- Base plate locating and locking a fixture by four pull studs. Datum: centre of underside; front is -Y.
- Studs: 16 mm, 20 long, 52 mm square, within 0.01 mm.
- Rod axes at Z 13.5: 12 mm rods along Y at X ±26, and along X at Y 0; 11.7 mm pusher along Y, X 0, tip reaching Y 3.5.
- M16 x 2 screw behind it: 30 long, head 18 x 10, flush released, stopping after 7.5 mm; 20.5 kN thrust.
- M3 x 6 guide screw from below at Y -12, tip at Z 9.3.
- Six M14 x 1.5 plugs, 7 long, close the rod lines.
- Table: M10 socket screws on 100 x 50; 20 mm keys, 5.5 high, along X; 12 mm stud, 5 high; 11 mm clamps.
- Top: M5 on 28 mm square; covers 20 x 6.5 over bolts; central cap 16 x 3.
- Flood coolant. Limits 165 x 130 x 30 mm, 3.2 kg. 1,500 a year.

Studs and clamped fixtures wear the bores and top, so I use 42CrMo4, milled, hardened, then ground and honed. Threads are cut while it is soft.

A height of 27 mm puts the rod axes at mid height, with 7.5 mm of steel above and below each 12 mm channel, pockets apart. The stud bores are 21 mm deep and leave a 6 mm floor, pierced by 5 mm drains. Grooves 1.5 mm deep carry the coolant out at the back.

The screw's counterbore is 17.5 mm deep: 10 for the head and 7.5 for travel, so its floor is the stop.

Ledges 12.5 mm below the top keep 11 mm clamps under the fixture. Bolt counterbores 14 mm deep sink a 10 mm head by 4 mm, with a 20 mm seat above for the cover.

Keyways and centre bore are 6 mm deep and blind, to keep coolant from the rods. The price is only 1.5 mm of steel under the channels.

The part in CadQuery (millimetres):

```python
"""Body."""

import cadquery as cq
from math import acos, cos, radians, sin, sqrt, tan

LENGTH, WIDTH, HEIGHT = 150, 116, 27
CORNER = 12  # cut off each corner, of the base and of the raised top
EDGE, MOUTH = 1, 0.4  # chamfers of the upper edges, and of holes and the foot
FOOT_H, FOOT_RELIEF = 3, 0.4
LEDGE_Z, LEDGE_W, LEDGE_FILLET = 14.5, 8.5, 2
SIDE_LAND, END_LAND = 76, 21  # full height between the ledges
GROOVE_W, GROOVE_DEPTH, GROOVE_R, GROOVE_BEND = 2.5, 0.8, 12, 10  # R: round the stud bores and the centre
GRID, STUD_D, STUD_ROUND = 52, 16, 1.5  # zero 52 plate: four bores 16 H7
STUD_DEPTH = 21  # for studs 20 long
RING_D, RING_W, RING_DEPTH = 16.6, 1, 5  # relief ring in each stud bore
M5_GRID, M5_D, M5_CORE = 28, 5, 4.2
M5_THREAD, M5_DEPTH = 10, 13
BOLT_X, BOLT_Y = 100, 50
BOLT_D, BOLT_HEAD_D, BOLT_HEAD_DEPTH = 12, 19, 14  # for ISO 4762 M10 table bolts
CENTRE_D, CENTRE_DEPTH = 12, 6  # H7, for a centring stud; blind, so that no coolant gets to the wedges
ROOT = 0.5  # radius at the floors of loaded pockets
KEY_W, KEY_L, KEY_DEPTH, KEY_R, KEY_X = 20, 42, 6, 4.5, 41  # 20 H7, for DIN 6323 slot keys 32 long, 5.5 high; a keyed plate is clamped by its ledges
DRAIN_D, DRAIN_DEPTH = 5, 1.5
AXIS_Z = HEIGHT / 2
CHANNEL_D = 12  # H7
HEAD_BORE = 18.5
SCREW_D = 16
SCREW_PITCH = 2
HEAD_L = 10
SCREW_THREAD, SCREW_CORE, PUSHER_BORE = 39, 42, 61  # depths in the body
TRAVEL = 7.5  # of screw and pusher, until the head seats
GUIDE_D = 3
GUIDE_Y, GUIDE_BORE, GUIDE_SEAT = -12, 6, 3.3  # its place and counterbore in the underside
PLUG_D = 14
PLUG_MOUTH = 14.4
PLUG_PITCH = 1.5
PLUG_THREAD, PLUG_CORE = 10.5, 13  # depths in the body
COVER_D, COVER_SINK, CAP_D, CAP_SINK = 20, 0.3, 16, 1.5
COVER_H = 6.5
CAP_H = 3
SIGNS = [(1, 1), (-1, 1), (-1, -1), (1, -1)]
FRONT = cq.Workplane(cq.Plane((0, -WIDTH / 2, AXIS_Z), (1, 0, 0), (0, -1, 0)))
BACK = cq.Workplane(cq.Plane((0, WIDTH / 2, AXIS_Z), (-1, 0, 0), (0, 1, 0)))
LEFT = cq.Workplane(cq.Plane((-LENGTH / 2, 0, AXIS_Z), (0, -1, 0), (-1, 0, 0)))
RIGHT = cq.Workplane(cq.Plane((LENGTH / 2, 0, AXIS_Z), (0, 1, 0), (1, 0, 0)))
PAIR = [(-GRID / 2, 0), (GRID / 2, 0)]
PLUG_SEATS = [(FRONT, PAIR), (BACK, PAIR), (LEFT, [(0, 0)]), (RIGHT, [(0, 0)])]


def outline():
    """Corners of the base, counter-clockwise."""
    quarter = [(LENGTH / 2, WIDTH / 2 - CORNER), (LENGTH / 2 - CORNER, WIDTH / 2)]
    return [(sx * x, sy * y) for sx, sy in SIGNS for x, y in quarter[::sx * sy]]


def ledge_wall():
    """Corners of the rear right ledge's wall, from the end face to the back; the second and fifth are scalloped."""
    x, y = LENGTH / 2 - LEDGE_W, WIDTH / 2 - LEDGE_W
    return [(LENGTH / 2, END_LAND / 2), (x, END_LAND / 2), (x, y - CORNER), (x - CORNER, y), (SIDE_LAND / 2, y), (SIDE_LAND / 2, WIDTH / 2)]


def groove_path():
    """Centre line of the rear groove, left to right: points, each with the radius that leads to it (+ clockwise, 0 straight)."""
    stud, reach = cq.Vector(GRID / 2, GRID / 2), GROOVE_R + GROOVE_BEND
    across = cq.Vector(1, -1).normalized()  # from a stud bore to the 45 degree run
    turn = acos((GROOVE_R - GROOVE_BEND) / reach) - radians(45)
    inner = cq.Vector(cos(turn), sin(turn)) * reach  # centres of the two bends
    outer = stud + cq.Vector(GROOVE_BEND, sqrt(reach**2 - GROOVE_BEND**2))
    right = [inner * (GROOVE_R / reach), inner + across * GROOVE_BEND, stud + across * GROOVE_R,
             stud + (outer - stud) * (GROOVE_R / reach), cq.Vector(GRID / 2, outer.y), cq.Vector(GRID / 2, WIDTH / 2 + GROOVE_W)]
    radii = [-GROOVE_BEND, 0, -GROOVE_R, GROOVE_BEND, 0]
    points = [(-p.x, p.y) for p in right[::-1]] + [(p.x, p.y) for p in right]
    return list(zip(points, [0, *radii[::-1], GROOVE_R, *radii]))


def drilled(d, depth, angle=140):
    """A blind hole with its drill point, down from the origin."""
    return (
        cq.Workplane("XZ")
        .polyline([(0, 0), (0, -depth - d / 2 / tan(radians(angle / 2))), (d / 2, -depth), (d / 2, 0)])
        .close()
        .revolve(360, (0, 0, 0), (0, 1, 0))
        .val()
    )


top = cq.Workplane("XY", origin=(0, 0, HEIGHT))
scallops = [cq.selectors.NearestToPointSelector((*ledge_wall()[k], LEDGE_Z + HEIGHT / 2)) for k in (1, 4)]
ledge = (
    cq.Workplane("XY", origin=(0, 0, LEDGE_Z))
    .polyline([(LENGTH, END_LAND / 2), (LENGTH, WIDTH), (SIDE_LAND / 2, WIDTH), *ledge_wall()[4:0:-1]])
    .close()
    .extrude(HEIGHT)
    .edges(scallops[0] + scallops[1])
    .fillet(LEDGE_W)
    .faces("<Z")
    .edges()
    .fillet(LEDGE_FILLET)
    .mirror("XZ", union=True)
    .mirror("YZ", union=True)
)

body = (
    cq.Workplane("XY", origin=(0, 0, FOOT_H))
    .polyline(outline())
    .close()
    .extrude(HEIGHT - FOOT_H)
    .cut(ledge)
    .faces(">Z")
    .edges()
    .chamfer(EDGE)
)
sides = body.faces().filter(lambda f: FOOT_H + EDGE < f.Center().z < LEDGE_Z - EDGE)
body = sides.edges().filter(lambda e: LEDGE_Z - EDGE < e.Center().z < HEIGHT - 2 * EDGE).chamfer(EDGE)
foot = (
    cq.Workplane("XY")
    .polyline(outline())
    .close()
    .offset2D(-FOOT_RELIEF, "intersection")
    .extrude(FOOT_H)
    .faces("<Z")
    .edges()
    .chamfer(MOUTH)
)
body = body.union(foot)

# Vent grooves
path = groove_path()
groove = cq.Workplane("XY", origin=(0, 0, HEIGHT)).moveTo(*path[0][0])
for end, radius in path[1:]:
    groove = groove.radiusArc(end, radius) if radius else groove.lineTo(*end)
groove = groove.wire().offset2D(GROOVE_W / 2).extrude(-GROOVE_DEPTH)
body = body.cut(groove).cut(groove.mirror("XZ"))

# Stud bores, each with a rounded mouth, a relief and a drain
studs = top.rarray(GRID, GRID, 2, 2).circle(STUD_D / 2).extrude(-STUD_DEPTH).faces("<Z").edges().fillet(ROOT)
rings = (
    cq.Workplane("XY", origin=(0, 0, HEIGHT - RING_DEPTH))
    .rarray(GRID, GRID, 2, 2)
    .circle(RING_D / 2)
    .extrude(RING_W)
)
body = (
    body.cut(studs)
    .faces(">Z")
    .edges(cq.selectors.RadiusNthSelector(0))
    .fillet(STUD_ROUND)
    .copyWorkplane(top)
    .rarray(GRID, GRID, 2, 2)
    .hole(DRAIN_D)
    .cut(rings)
)

# Bolt holes, M5 threads and the cap's recess
heads = top.rarray(BOLT_X, BOLT_Y, 2, 2).circle(BOLT_HEAD_D / 2).extrude(-BOLT_HEAD_DEPTH).faces("<Z").edges().fillet(ROOT)
m5_core = drilled(M5_CORE, M5_DEPTH)
body = (
    body.cut(heads)
    .copyWorkplane(top)
    .rarray(BOLT_X, BOLT_Y, 2, 2)
    .hole(BOLT_D)
    .rarray(BOLT_X, BOLT_Y, 2, 2)
    .cskHole(COVER_D, COVER_D + 2 * MOUTH, 90, COVER_SINK + COVER_H)
    .rarray(M5_GRID, M5_GRID, 2, 2)
    .cutEach(lambda loc: m5_core.moved(loc), True)
    .rarray(M5_GRID, M5_GRID, 2, 2)
    .cskHole(M5_D, M5_D + MOUTH, 90, M5_THREAD)
    .pushPoints([(0, 0)])
    .hole(CAP_D, CAP_SINK + CAP_H)
    .edges(cq.selectors.NearestToPointSelector((0, 0, HEIGHT)))
    .chamfer(MOUTH)
)

# Underside: centre bore, keyways, the guide screw's hole, and drain grooves to the back
centre = cq.Workplane("XY").circle(CENTRE_D / 2).extrude(CENTRE_DEPTH).faces(">Z").edges().fillet(ROOT)
keyways = (
    cq.Workplane("XY")
    .pushPoints([(-KEY_X, 0), (KEY_X, 0)])
    .rect(KEY_L, KEY_W)
    .extrude(KEY_DEPTH)
    .edges("|Z")
    .fillet(KEY_R)
    .faces(">Z")
    .edges()
    .fillet(ROOT)
)
guide = cq.Workplane("XY", origin=(0, GUIDE_Y, 0)).circle(GUIDE_D / 2).extrude(AXIS_Z)
guide_seat = cq.Workplane("XY", origin=(0, GUIDE_Y, 0)).circle(GUIDE_BORE / 2).extrude(GUIDE_SEAT)
drains = (
    cq.Workplane("XY")
    .pushPoints([(-GRID / 2, GRID / 2), (GRID / 2, GRID / 2)])
    .slot2D(2 * GRID + DRAIN_D, DRAIN_D, 90)
    .extrude(DRAIN_DEPTH)
)
body = body.cut(centre).cut(keyways).cut(guide).cut(guide_seat).cut(drains)

# Rod channels in an H, the screw's bore and the plugs' threads
pusher_bore = drilled(CHANNEL_D, PUSHER_BORE)
screw_core = drilled(SCREW_D - SCREW_PITCH, SCREW_CORE)
plug_core = drilled(PLUG_D - PLUG_PITCH, PLUG_CORE)
body = (
    body.copyWorkplane(LEFT)
    .hole(CHANNEL_D)
    .copyWorkplane(FRONT)
    .pushPoints(PAIR)
    .hole(CHANNEL_D)
    .pushPoints([(0, 0)])
    .cutEach(lambda loc: pusher_bore.moved(loc), True)
    .pushPoints([(0, 0)])
    .cutEach(lambda loc: screw_core.moved(loc), True)
    .pushPoints([(0, 0)])
    .hole(SCREW_D, SCREW_THREAD)
    .pushPoints([(0, 0)])
    .cskHole(HEAD_BORE, HEAD_BORE + 2 * MOUTH, 90, HEAD_L + TRAVEL)
)
for side, points in PLUG_SEATS:
    body = (
        body.copyWorkplane(side)
        .pushPoints(points)
        .cutEach(lambda loc: plug_core.moved(loc), True)
        .pushPoints(points)
        .cskHole(PLUG_D, PLUG_MOUTH, 90, PLUG_THREAD)
    )

result = body
```
